The leaf springs of a bowl feeder drive are stacked three to a pack, and they fret if they touch. We need a piece that holds them apart at the clamped ends.

It lies between neighbouring leaves, and also between the pack and its seat and under the clamp. Leaves are 23 mm wide. The clamped length is 18 mm, centred on an M8 screw, and the edge of the clamped zone sets the spring's free length, so it must be the same at every layer.

The screw presses the stack with 24 kN, under a 100 Hz load. Four of these pieces lie on each screw, and together they may use up no more than 5 mm of its length. Thirty-two per drive make 19,200 a year.

At 19,200 a year a die pays, so this is a stamping: pierced and blanked in one stroke from strip, then tumbled so that no burr digs into a leaf.

The outline copies the clamped zone, 23 × 18 mm with 1 mm corners, so every leaf starts to bend at the same line. The hole is 8.4 mm for the M8 screw.

I use 0.91 mm sheet. Four layers take 3.6 mm of the screw, and the leaves, which bend in parallel, stay clear of each other. The pressure is 24,000 N over 358 mm², or 67 MPa. Soft aluminium would flow under that and the screw would lose its tension; 7075-T6 is far from yielding.

The part in CadQuery (millimetres):

```python
"""Spacer."""

import cadquery as cq

LEAF_W = 23
CLAMP_L = 18
LEAF_CORNER = 1
CLAMP_HOLE_D = 8.4
SPACER_T = 0.91
thickness = SPACER_T

result = (
    cq.Workplane("XY")
    .rect(LEAF_W, CLAMP_L)
    .extrude(thickness)
    .edges("|Z")
    .fillet(LEAF_CORNER)
    .faces(">Z")
    .workplane()
    .hole(CLAMP_HOLE_D)
)
```
